This lever moves a palletizing robot's forearm through a link. From the shoulder's axis and the mid-plane: a reducer's case drives it at 170 mm on the far side, with a 354 mm pilot and 24 M12 screws on a 382 mm circle. At 42 mm it meets the inner ring of a bearing, 160 mm in bore, with 12 M10 threads on a 184 mm circle. The link's eye is 58 mm wide on the mid-plane, 465 mm from the axis, on a 50 mm pin in two tapered-roller bearings 80 mm across and 20 wide.

A 115 kg counterweight sits against a flat face 695 mm out. The link pulls 50 kN at work and 141 kN at the drive's peak. The lower arm turns on the near side of that bearing and comes down to 20° from the crank. Buffers must stop the crank 15.5° below level and 115.5° above it. Yearly need: 60.

The drive sits to one side and the link in the middle, so the body runs beside the mid-plane, from 66 to 154 mm, and reaches across to hold the link from both sides. Sand-cast ductile iron makes this branched shape in one piece.

The far ear grows out of the body. The near ear hangs on a bridge, which the link's pull bends and twists at its root, so a 20 mm fillet runs along its sides and underside there; the top lies too near the body's edge for one. I estimate 135 MPa in it at work, and 380 at the drive's peak. The softer ductile irons yield at about 250, which a pull of 93 kN would reach, so I choose EN-GJS-600-10, a ductile iron strengthened with silicon. It needs no heat treatment, and yields at about 450 in walls of 30 to 60 mm, 18% above the peak. The bridge is slightly thicker, so the order asks the foundry for 450 on a cast-on sample of its thickness. Each ear is 44 mm wide, for one bearing, its seal and a cap.

Pockets leave a 24 mm web between the rims where the body only joins hub, pin and weight. The weight's face has four M16 threads and two 12 mm dowel holes.

A lug and a pad meet the buffers at the ends of travel, and the bridge's top meets one on the lower arm.

CAD program (CadQuery, mm):

```python
"""Crank."""

import math
import cadquery as cq

SHOULDER_OUT, SHOULDER_UP = 270, 750
CRANK = 465
DRAFT, POCKET_DRAFT = 1.2, 6
LEAD_IN = 1
SLIP = 0.05
TOOLING_D = 5                # clamping holes in the castings
PIVOT_BORE = 80
CAP_CIRCLE = 53
CAP_SCREWS = 6
BOSS_R = 63
EAR, EAR_GAP = 44, 2                 # a fork holds one bearing in each ear
PUSH_HALF = 29
PUSH_FORK = PUSH_HALF + EAR_GAP + EAR
FOOT = 950
DECK_Z = 480
CARRIER_Y = 218
LOW_STOP = -15.5
HIGH_STOP = 115.5
FOLD_STOP = 19.3                                  # between the arms
LOW_BUFFER_AT = (150, 110)
HIGH_BUFFER_AT = (262, 42, 190)
FOLD_BUFFER_AT = (250, 5, -6)
MASTER_D = 12
DRUM_R = 205
DRUM_FLOOR = 62
POCKET_D = 344
POCKET_Y = 66
DRAIN_Y = 78
SHOULDER_BORE = 160
SHOULDER_T = 35
SHOULDER_Y = 7
SHOULDER_SPIGOT = 6
SHOULDER_INNER_R = 108
SHOULDER_CIRCLE = 92
SHOULDER_SCREWS = 12
SHOULDER_SINK = 11
CRANK_HUB_R = 186
CRANK_NEAR = 66
CRANK_STEP = 132
CRANK_FAR = 154
WEIGHT_SEAT = 695
WEIGHT_SCREWS = [(y, v) for y in (86, 132) for v in (-44, 30)]
WEIGHT_DOWELS = [(y, -7) for y in (86, 132)]
BUFFER_HIGH, SMALL_BUFFER_HIGH = 40, 30
REDUCER_CASE_R, REDUCER_FLANGE_Z = 177, 48
REDUCER_CIRCLE, REDUCER_SCREWS = 191, 24
SCREWS = {6: (1, 5, 6.6, 10), 10: (1.5, 8.5, 11, 16), 12: (1.75, 10.2, 13.5, 18), 16: (2, 14, 17.5, 24)}   # pitch, core, clearance, head
DRILL_POINT = 118
X, Y, Z = cq.Vector(1, 0, 0), cq.Vector(0, 1, 0), cq.Vector(0, 0, 1)


def polar(r, angle):
    return r * math.cos(math.radians(angle)), r * math.sin(math.radians(angle))


def circle_of(r, count, start=0):
    return [polar(r, start + 360 * k / count) for k in range(count)]


def on_side(points, y, centre=(0, 0)):
    return [cq.Vector(centre[0] + u, y, centre[1] + v) for u, v in points]


def side_plane(y):
    return cq.Workplane("XZ", origin=(0, y, 0))


def swung(u, v, angle):
    """A point (x, z) of a link that is raised by angle about the shoulder."""
    c, s = polar(1, angle)
    return u * c - v * s, u * s + v * c


def swing(body, angle):
    """A body raised by angle about the shoulder."""
    return body.rotate((0, 0, 0), (0, 1, 0), -angle)


def around(u, v, r):
    """A node of an outline that passes round a boss; a plain (u, v, r) is a corner rounded by r."""
    return u, v, r, True


def tangent(a, b):
    """The line that leaves circle a and meets circle b, each (centre, signed radius): its two ends."""
    run = b[0] - a[0]
    way = run.normalized()
    turn = math.acos((a[1] - b[1]) / run.Length)
    out = way * math.cos(turn) - Z.cross(way) * math.sin(turn)
    return a[0] + out * a[1], b[0] + out * b[1]


def rounds(nodes, inset=0, spare=0):
    """The circles that an outline passes round, anticlockwise, drawn in by inset; its corners bear spare more."""
    spots = [(cq.Vector(n[0], n[1], 0), n[2] if len(n) > 3 else 0) for n in nodes]
    ways = [(b - a).normalized() for a, b in map(tangent, spots, spots[1:] + spots[:1])]
    wheels = []
    for k, (node, (at, r)) in enumerate(zip(nodes, spots)):
        bisector = Z.cross(ways[k - 1] + ways[k]) * (1 / (1 + ways[k - 1].dot(ways[k])))
        if not r:
            r = math.copysign(node[2], ways[k - 1].cross(ways[k]).z)
            at = at + bisector * r
        left = r - inset
        small = 2 + spare if r > 0 else -2
        if left / small < 1:
            at, left = at + bisector * (small - left), small
        wheels.append((at, left))
    return wheels


def outline(wheels, y, inset=0):
    """A closed wire of lines and arcs round the wheels, at y."""
    wheels = [(at, r - inset) for at, r in wheels]
    lines = list(map(tangent, wheels, wheels[1:] + wheels[:1]))
    path = side_plane(y).moveTo(lines[0][0].x, lines[0][0].y)
    for (_, end), (start, _) in zip(lines, lines[1:] + lines[:1]):
        path = path.lineTo(end.x, end.y).tangentArcPoint((start.x, start.y), relative=False)
    return path.close()


def lean(height, angle=DRAFT):
    return abs(height) * math.tan(math.radians(angle))


def tapered(wheels, wide, levels, angle):
    """A solid through levels, widest at wide, with draft."""
    wires = [outline(wheels, y, lean(y - wide, angle)).val() for y in levels]
    return cq.Workplane(obj=cq.Solid.makeLoft(wires, True))


def slab(nodes, start, end, parting, edge):
    """An outline given thickness from start to end, drafted both ways from the parting, with rounded edges."""
    wide = min(max(parting, start), end)
    wheels = rounds(nodes, lean(wide - parting), edge + lean(max(wide - start, end - wide)))
    return tapered(wheels, wide, sorted({start, wide, end}), DRAFT).faces("|Y").edges().fillet(edge)


def recess(nodes, floor, mouth, edge=4):
    """A cast pocket that opens from floor to mouth, with a rounded foot."""
    wheels = rounds(nodes, 0, edge + lean(floor - mouth, POCKET_DRAFT))
    solid = tapered(wheels, mouth, (mouth, floor), POCKET_DRAFT)
    return solid.edges().filter(lambda e: abs(e.Center().y - floor) < 0.01).fillet(edge)


def spun(section, at=(0, 0, 0), way=Y):
    """A half section of (radius, height) turned about way."""
    solid = cq.Workplane("XZ").polyline(section).close().revolve(360, (0, 0, 0), (0, 1, 0))
    return cq.Workplane(obj=solid.val().moved(cq.Location(cq.Plane(origin=at, normal=way))))


def boss(centre, r, start, end, parting):
    """A drafted round boss across the arm; r is its radius at the parting."""
    levels = [start, parting, end] if start < parting < end else [start, end]
    return spun([(0, start), *((r - lean(h - parting), h) for h in levels), (0, end)], (centre[0], 0, centre[1]))


def crosswise(nodes, start, end, inset=0):
    """An outline given thickness from one y to another, without draft: it is formed by a core."""
    return outline(rounds(nodes, inset), end).extrude(end - start)


def root_fillet(solid, y, r):
    """The fillet round a solid that stands on the side at y, on a thin plate by which it is sunk into its ground."""
    foot = solid.intersect(side_plane(y).rect(FOOT, FOOT).extrude(r + 1))
    foot = foot.union(side_plane(y).rect(FOOT, FOOT).extrude(-2))
    ground = foot.faces().filter(lambda f: len(f.innerWires()) > 0).val()
    return foot.newObject(ground.innerWires()[0].Edges()).fillet(r)


def holes(at, way, *steps, blind=False, lead_in=0):
    """Like holes: their mouths, the way into the metal, and (diameter, depth) from the mouth down."""
    section, top = [(0, 0)], 0
    for d, depth in steps:
        section += [(d / 2, top), (d / 2, depth)]
        top = depth
    if lead_in:
        section[1:2] = [(section[1][0] + lead_in, 0), (section[1][0], lead_in)]
    tip = steps[-1][0] / 2 / math.tan(math.radians(DRILL_POINT / 2)) if blind else 0
    section.append((0, top + tip))
    return cq.Compound.makeCompound([spun(section, p, way).val() for p in at])


def bored(at, way, *steps):
    return holes(at, way, *steps, lead_in=LEAD_IN)


def clearance(at, way, m, depth, sunk):
    return holes(at, way, (SCREWS[m][3] + (1 if m < 8 else 2), sunk), (SCREWS[m][2], depth))


def tapped(at, way, m, depth):
    pitch, core = SCREWS[m][:2]
    return holes(at, way, (m, depth), (core, depth + math.ceil(3 * pitch)), blind=True)


CAP_POINTS = circle_of(CAP_CIRCLE, CAP_SCREWS, 90)
CAP_TAP = 14


def ear_seat(centre, half, side):
    """The seat of one bearing and its seal in the ear of a fork, with its cap's screws."""
    return [bored(on_side([centre], side * half), Y * -side, (PIVOT_BORE, EAR)),
            tapped(on_side(CAP_POINTS, side * half, centre), Y * -side, 6, CAP_TAP)]


HIGH_LUG_ANGLE = HIGH_BUFFER_AT[1] - HIGH_STOP
HIGH_LUG_Y = (140, CARRIER_Y - 2)
LUG_MASTER = (250, 22)
CASE_POINTS = circle_of(REDUCER_CIRCLE, REDUCER_SCREWS)
CASE_SEAT_Y = CARRIER_Y - REDUCER_FLANGE_Z
CASE_PILOT_L = 20
SHOULDER_POINTS = circle_of(SHOULDER_CIRCLE, SHOULDER_SCREWS, 15)


def drum_room():
    r = POCKET_D / 2 - 4
    return spun([(0, DRUM_FLOOR), (r - 6, DRUM_FLOOR), (r - 2, POCKET_Y), (r, CASE_SEAT_Y + 4), (0, CASE_SEAT_Y + 4)])


def drum_seat():
    """The pilot of the reducer's case, the pocket beyond it, and the case's screws."""
    return [bored([Y * CASE_SEAT_Y], Y * -1, (2 * REDUCER_CASE_R, CASE_PILOT_L + 2), (POCKET_D, CASE_SEAT_Y - POCKET_Y)),
            tapped(on_side(CASE_POINTS, CASE_SEAT_Y), Y * -1, 12, 25)]


CRANK_PIN = (CRANK, 0)
CRANK_OUTLINE = [around(0, 0, 176), (400, -82, 300), (WEIGHT_SEAT + 30, -68, 4), (WEIGHT_SEAT + 30, 55, 4), (560, 55, 200), (CRANK, 76, 200), (212, 50, 80)]
CRANK_EAR = [around(*CRANK_PIN, BOSS_R - 3), (400, 80, 60), (226, 34, 10), (226, -62, 20)]
CRANK_EAR_PANEL = [(272, -40, 8), (385, -40, 8), (385, 54, 8), (272, 26, 8)]
FOLD_LAND = [swung(FOLD_BUFFER_AT[0] + u, FOLD_BUFFER_AT[2] - SMALL_BUFFER_HIGH, FOLD_STOP) for u in (36, -32)]
CRANK_BRIDGE = [(218, -56, 12), (280, -56, 16), (*FOLD_LAND[0], 4), (*FOLD_LAND[1], 2)]   # its top meets the buffer on the lower arm
BRIDGE_FILLET = 20   # the push link's pull bends the bridge at its root: 380 MPa at peak, hence EN-GJS-600-10
CRANK_PANELS = [[(140, -126, 14), (372, -58, 14), (372, 44, 14), (140, 22, 14)], [(556, -54, 14), (640, -50, 14), (640, 34, 14), (556, 38, 14)]]
HIGH_LUG = [(170, 0, 2), (160, -104, 2), (296, -34, 10), (296, 0, 3)]
LOW_U, LOW_V = LOW_BUFFER_AT[0] + SHOULDER_OUT, DECK_Z + BUFFER_HIGH - SHOULDER_UP
LOW_PAD = [(LOW_U - 44, LOW_V, 6), (LOW_U + 44, LOW_V, 6), (LOW_U + 70, LOW_V + 36, 2), (LOW_U - 70, LOW_V + 40, 2)]
CRANK_LAND_Y = SHOULDER_Y + SHOULDER_T
CAP_WELL = 132
CRANK_SEATS = ear_seat(CRANK_PIN, PUSH_FORK, -1) + ear_seat(CRANK_PIN, PUSH_FORK, 1)
CRANK_HOLES = [tapped([cq.Vector(WEIGHT_SEAT, y, v) for y, v in WEIGHT_SCREWS], X * -1, 16, 30),
               holes([cq.Vector(WEIGHT_SEAT, y, v) for y, v in WEIGHT_DOWELS], X * -1, (12, 20), blind=True)]
CRANK_DRAIN = holes([cq.Vector(0, DRAIN_Y, 1 - CRANK_HUB_R)], Z, (12, CRANK_HUB_R - POCKET_D / 2))
CRANK_MASTER = holes(on_side([swung(LUG_MASTER[0], -LUG_MASTER[1], HIGH_LUG_ANGLE)], HIGH_LUG_Y[1]), Y * -1, (MASTER_D, HIGH_LUG_Y[1] - HIGH_LUG_Y[0]))
CRANK_SHOULDER_HOLES = clearance(on_side(SHOULDER_POINTS, DRUM_FLOOR), Y * -1, 10, DRUM_FLOOR - CRANK_LAND_Y, SHOULDER_SINK)
CRANK_TOOLING = holes(on_side([(600, -28), (600, 14), (228, -80)], CRANK_NEAR), Y, (TOOLING_D, 24))


def crank_casting():
    crank = slab(CRANK_OUTLINE, CRANK_NEAR, CRANK_FAR, CRANK_STEP, edge=6)
    crank = crank.cut(cq.Workplane("XY").box(900 - WEIGHT_SEAT, 300, 400, centered=False).translate((WEIGHT_SEAT, 0, -200)))
    for panel in CRANK_PANELS:
        crank = crank.cut(recess(panel, CRANK_NEAR + 24, CRANK_FAR + 1))

    # hub, spigot and the drum that takes a shoulder reducer's case
    crank = crank.union(boss((0, 0), CRANK_HUB_R, CRANK_LAND_Y + 4, CRANK_STEP, CRANK_STEP).edges("<Y").fillet(10))
    spigot, end = (SHOULDER_BORE - SLIP) / 2, CRANK_LAND_Y - SHOULDER_SPIGOT
    crank = crank.union(spun([(0, end), (spigot - LEAD_IN, end), (spigot, end + LEAD_IN), (spigot, CRANK_LAND_Y),
                              (SHOULDER_INNER_R, CRANK_LAND_Y), (SHOULDER_INNER_R, DRUM_FLOOR), (0, DRUM_FLOOR)]))
    crank = crank.union(boss((0, 0), DRUM_R + lean(CASE_SEAT_Y - CRANK_STEP), CRANK_STEP, CASE_SEAT_Y, CRANK_STEP))

    # stops
    flange_room = side_plane(CARRIER_Y).circle(DRUM_R + 5).extrude(CARRIER_Y - CASE_SEAT_Y)
    crank = crank.union(swing(crosswise(HIGH_LUG, *HIGH_LUG_Y), HIGH_LUG_ANGLE).cut(flange_room))
    crank = crank.union(swing(crosswise(LOW_PAD, CRANK_NEAR + 3, CRANK_FAR - 3), -LOW_STOP))

    # fork for the push link
    crank = crank.union(boss(CRANK_PIN, CAP_WELL / 2 + 15, CRANK_NEAR - 2, CRANK_FAR + 2, CRANK_STEP))
    bridge = crosswise(CRANK_BRIDGE, -PUSH_FORK + 20, CRANK_NEAR + 8)
    root = root_fillet(bridge, CRANK_NEAR, BRIDGE_FILLET).intersect(crosswise(CRANK_OUTLINE, 0, CRANK_FAR, inset=8))
    crank = crank.union(bridge).union(root)
    gap = PUSH_FORK - EAR
    crank = crank.union(slab(CRANK_EAR, -PUSH_FORK + 6, -gap, -gap, edge=4))
    crank = crank.cut(recess(CRANK_EAR_PANEL, -PUSH_FORK + 18, -PUSH_FORK + 5))
    crank = crank.union(boss(CRANK_PIN, BOSS_R, -PUSH_FORK, -gap, -gap))
    crank = crank.union(boss(CRANK_PIN, BOSS_R + 1, gap, PUSH_FORK, PUSH_FORK))

    crank = crank.cut(drum_room())
    return crank.cut(boss(CRANK_PIN, CAP_WELL / 2 + 1, PUSH_FORK, CRANK_FAR + 3, CRANK_FAR + 3))


crank = crank_casting()
for feature in (*drum_seat(), CRANK_SHOULDER_HOLES, CRANK_DRAIN, CRANK_MASTER, *CRANK_SEATS, *CRANK_HOLES, CRANK_TOOLING):
    crank = crank.cut(feature)

result = crank
```
